- The grip by which finger and thumb turn a table clamp's M6 screw.
- Datum: the end face of the screw's head, heights toward the thread.
- The screw is steel and already plated. Its head is 10 mm across and 4 high, with two flats 6.2 mm apart; a 6 mm shank follows, knurled where it lies in the grip and threaded from height 14.
- The clamp's fixed boss comes as near as height 18.
- Working torque is 0.4 N m. The frame is overloaded at 1 N m, so the grip shouldn't invite a strong twist.
- It must never slip or come off.
- Indoors, handled daily, lowest cost; 200,000 a year.

Moulding the knob straight round the screw's head saves a fastener and an assembly step, and the head can't pull out. Polypropylene is cheap and tough enough.

The shape is an oval paddle 19.5 mm wide, 15 mm high and 10 mm thick. At that width the working torque takes 0.4 / 0.0195 = about 21 N at each side, easy for finger and thumb, while 1 N m would take over 50 N.

The paddle's broad faces lie parallel to the screw's flats, so the 10 mm thickness still covers them. Both faces are dished by 0.8 mm, which thins the lump and leaves 1.1 mm over the flats. A 7.6 mm neck runs up the shank to height 12. It leaves 2 mm of plain steel below the thread for the mould to seal on, and stays 6 mm clear of the boss. The mould parts round the rim, where the oval is widest.

The model, in FreeCAD:

```python
"""Knob. z = 0 is the paddle's free end, 4.5 below the end face of the screw's head; z rises toward the thread."""

import FreeCAD as App
import Part
from FreeCAD import Vector

WITNESS = 0.15  # how far the mould's seam stands proud of the rim
SCREW_D, SCREW_END = 6, 66
HEAD_D, HEAD_AF, HEAD_Z, HEAD_H, BREAK = 10, 6.2, 4.5, 4, 0.3  # a flatted head and a knurled shank lie in the knob
PIN_D, PIN_L = 4.5, 5.5  # over its knurl
KNOB_W, KNOB_H, KNOB_T, KNOB_EDGE, KNOB_TAPER = 19.5, 15, 10, 1.2, 0.3
KNOB_NECK_D, KNOB_NECK_Z = 7.6, 16.5
DISH_W, DISH_H = 14.5, 10.5
DISH = [(0, 1), (0.4, 0.97), (0.65, 0.7), (0.8, 0.35)]  # depth, and share of the full size


def screw_outline():
    """Half the screw's section, from head to pin."""
    r, head, head_top, tip = SCREW_D / 2, HEAD_D / 2, HEAD_Z + HEAD_H, SCREW_END + PIN_L
    pin = PIN_D / 2
    return [(0, HEAD_Z), (head - BREAK, HEAD_Z), (head, HEAD_Z + BREAK), (head, head_top - BREAK), (head - BREAK, head_top),
            (r + BREAK, head_top), (r, head_top + BREAK), (r, SCREW_END), (pin, SCREW_END), (pin, tip - BREAK), (pin - BREAK, tip), (0, tip)]


def screw_blank():
    """The screw that the knob is moulded round."""
    points = [Vector(0, r, z) for r, z in screw_outline()]
    section = Part.Face(Part.makePolygon(points + points[:1]))
    screw = section.revolve(Vector(0, 0, 0), Vector(0, 0, 1), 360)
    # two flats on the head share the knob's torque with the knurl
    flats = Part.makeBox(2 * HEAD_D, HEAD_AF, 2 * SCREW_END, Vector(-HEAD_D, -HEAD_AF / 2, 0))
    return screw.common(flats)


def oval(y, x_radius, z_radius):
    """An upright ellipse about the knob's middle, at y."""
    middle = Vector(0, y, KNOB_H / 2)
    ellipse = Part.Ellipse(middle + Vector(x_radius, 0, 0), middle + Vector(0, 0, z_radius), middle)
    return Part.Wire(ellipse.toShape())


def knob_body():
    """The knob with no room for the screw."""
    dish = Part.makeLoft(
        [oval(depth - KNOB_T / 2, share * DISH_W / 2, share * DISH_H / 2) for depth, share in DISH], True, True)
    # an oval paddle, widest at its seam
    paddle = Part.makeLoft(
        [oval(y, KNOB_W / 2 - taper, KNOB_H / 2 - taper)
         for y, taper in ((-KNOB_T / 2, KNOB_TAPER), (0, 0), (KNOB_T / 2, KNOB_TAPER))], True, True)
    rims = [edge for edge in paddle.Edges
            if all(abs(abs(vertex.Y) - KNOB_T / 2) < 1e-4 for vertex in edge.Vertexes)]
    paddle = paddle.makeFillet(KNOB_EDGE, rims)
    seam = Part.Face(oval(-WITNESS, KNOB_W / 2 + WITNESS, KNOB_H / 2 + WITNESS)).extrude(Vector(0, 2 * WITNESS, 0))
    neck = Part.makeCylinder(KNOB_NECK_D / 2, KNOB_NECK_Z - KNOB_H / 2, Vector(0, 0, KNOB_H / 2))
    return paddle.fuse(seam).fuse(neck).cut(dish).cut(dish.mirror(Vector(0, 0, 0), Vector(0, 1, 0)))


result = knob_body().cut(screw_blank())
Part.show(result)
```
